Server rails hang on rack posts up to 3 mm thick, whose holes are either 9.5 mm square or 7.1 mm round, and the same locating piece must serve both while the post still seats on the rail's flange. The flange is 1.2 mm thick with a 9.1 mm square hole. Behind it is a pocket 12 mm deep, 11.5 × 9.8 mm at the mouth and 10.75 × 9.05 mm at the floor, whose edge has a 0.3 mm radius. A coil spring of 4.2 mm outside diameter stands on that floor; it is 14.5 mm long with the piece fully out and 9 mm with it pushed in. The piece must not fall out forward, and may stand out at most 12 mm from the flange. It carries up to 95 N across its axis. Volume is 800,000 a year, for indoor racks.

At 800,000 a year, with square and round steps in one piece, zinc die casting gives the finished shape directly.

The front is stepped. An 8.9 mm square stands out 5.5 mm and fills the square hole; a 6.8 mm round tip carries on to 11 mm for the round one. A round hole stops the square, which is pushed back 5.5 mm until it is level with the flange, and the tip still reaches through a 3 mm post. The tip's ring section is about 28 mm², so 95 N gives 3.4 MPa in shear.

Behind the flange a collar 10.6 mm wide overlaps the 9.1 mm hole by 0.75 mm on two sides and keeps the peg in. It is 6 mm long, which leaves the 5.5 mm of travel in the pocket and 0.5 mm to spare. A 6.5 mm collar would leave exactly the travel and nothing for scatter in the castings. A peg that sits to one side would also meet the radius at the pocket's floor up to 0.2 mm early, and its square would then hold a round-holed post off the flange. That radius is 0.3 mm, so at least 0.2 mm of the spare is left for scatter.

A bore 8.5 mm deep takes the spring, and a second core hollows the tip. They leave 2.2 mm of metal between them and keep the walls even. The tip's edge is chamfered by 0.6 mm.

CAD program (CadQuery, mm):

```python
"""Peg. Round tip for a 7.1 hole, square step for a 9.5 hole (EIA-310); its collar lies behind the flange, above z = 0."""

from math import radians, tan
import cadquery as cq

T = 1.2
CORNER = 0.6
PEG_SQUARE, PEG_TIP_D, PEG_OUT, PEG_STROKE = 8.9, 6.8, 11, 5.5
PEG_COLLAR, PEG_COLLAR_L, PEG_BORE, PEG_BORE_L, TIP_CORE, TIP_CORE_L = 10.6, 6, 5.3, 8.5, 3.6, 7.5  # pushed in, the collar stays 0.5 off the pocket's floor
DRAFT, CORE_DRAFT, CAST_R = 1.2, 1.8, 0.3
UP, DOWN = cq.Vector(0, 0, 1), cq.Vector(0, 0, -1)


def drafted(d, length, angle, z, direction):
    return cq.Workplane(
        obj=cq.Solid.makeCone(
            d / 2, d / 2 - length * tan(radians(angle)), length, cq.Vector(0, 0, z), direction
        )
    )


collar = (
    cq.Workplane("XY")
    .placeSketch(cq.Sketch().rect(PEG_COLLAR, PEG_SQUARE).vertices().fillet(0.8))
    .extrude(PEG_COLLAR_L, taper=DRAFT)
)
step = (
    cq.Workplane("XY")
    .transformed(rotate=(180, 0, 0))
    .placeSketch(cq.Sketch().rect(PEG_SQUARE, PEG_SQUARE).vertices().fillet(0.8))
    .extrude(T + PEG_STROKE, taper=DRAFT)
)
tip = (
    drafted(PEG_TIP_D, PEG_OUT - PEG_STROKE, DRAFT, -T - PEG_STROKE, DOWN)
    .faces("<Z")
    .edges()
    .chamfer(CORNER)
)
peg = collar.union(step).union(tip)

# Cored tip, and the bore for the spring
peg = peg.cut(drafted(TIP_CORE, TIP_CORE_L, CORE_DRAFT, -T - PEG_OUT, UP))
peg = peg.cut(drafted(PEG_BORE, PEG_BORE_L, CORE_DRAFT, PEG_COLLAR_L, DOWN))
peg = peg.edges("%CIRCLE").filter(lambda e: -PEG_STROKE < e.Center().z < -T).fillet(CAST_R)

result = peg
```
